A small gear motor turns the hand of an artificial arm about the forearm. We need the gear on the hand's spindle.

- The driving pinion has 14 teeth of module 0.5, 20 degree pressure angle, 6 mm wide. Its axis is 12.25 mm from the spindle's.
- The spindle ends in a stub of 11.976 mm diameter and 6 mm length, with a flat 5.188 mm from its axis. A 13 mm shoulder stands at the stub's root.
- A fixed wall crosses 7 mm behind that shoulder.
- Torque on the spindle: 0.85 N m for long, 1.65 N m at the motor's peak. A clutch on the hand's side slips at 2.2 N m.
- Speed: 21 rpm, both ways, greased, with many starts a day.
- Yearly need: 150.

The centre distance settles the tooth count: 2 x 12.25 / 0.5 - 14 = 35 teeth, a reduction of 2.5.

Surface pressure settles the material. At 0.85 N m the teeth pass 0.85 / 0.00875 = 97 N. On the 7 mm pinion that means 190 x 2.5 x √(97 / (6 x 7) x 1.4) = about 850 MPa, too much for soft steel over years of starts. So the wheel is hobbed from 42CrMo4 and hardened.

Its width is 6 mm, the same as pinion and stub, which leaves 1 mm to the wall. The bore is 12 mm with a broached flat 5.2 mm from the axis. The flat carries the torque, and the 0.024 mm of play on the diameter is room for retaining compound. Between bore and tooth roots 2.1 mm of steel remain, so the wheel needs no hub and stays a plain disc.

The model, in CadQuery:

```python
"""Wrist wheel."""

import math
import cadquery as cq

WHEEL_SEAT = 12
WHEEL_FLAT = 11.2
WRIST_MODULE = 0.5
WRIST_WHEEL = 35
WRIST_GEAR_W = 6


def polar(r, angle):
    return (r * math.cos(math.radians(angle)), r * math.sin(math.radians(angle)))


def toothed(module, teeth, backlash=0.04):
    """An involute gear of 20 degrees, with a tooth on +x."""
    pitch = module * teeth / 2
    base, tip, root = pitch * math.cos(math.radians(20)), pitch + module, pitch - 1.25 * module
    step = 360 / teeth

    def unrolled(r):
        return math.tan(math.acos(base / r)) - math.acos(base / r)

    def half(r):
        return math.degrees((math.pi * module / 2 - backlash) / (2 * pitch) + unrolled(pitch) - unrolled(r))

    def at(r, s, k):
        return polar(r, k * step + s * half(max(r, base)))

    profile = cq.Workplane("XY").moveTo(*at(root, -1, 0))
    for k in range(teeth):
        if k > 0:
            profile = profile.lineTo(*at(root, -1, k))
        profile = (
            profile.lineTo(*at(base, -1, k))
            .threePointArc(at(pitch, -1, k), at(tip, -1, k))
            .threePointArc(at(tip, 0, k), at(tip, 1, k))
            .threePointArc(at(pitch, 1, k), at(base, 1, k))
            .lineTo(*at(root, 1, k))
        )
    return profile.close()


def flatted(d, across_flat):
    x = across_flat - d / 2
    y = math.sqrt((d / 2) ** 2 - x**2)
    return cq.Workplane("XY").moveTo(x, y).threePointArc((-d / 2, 0), (x, -y)).close()


module = WRIST_MODULE
teeth = WRIST_WHEEL
width = WRIST_GEAR_W
bore = flatted(WHEEL_SEAT, WHEEL_FLAT).extrude(width)

wheel = toothed(module, teeth).extrude(width).cut(bore)

result = wheel
```
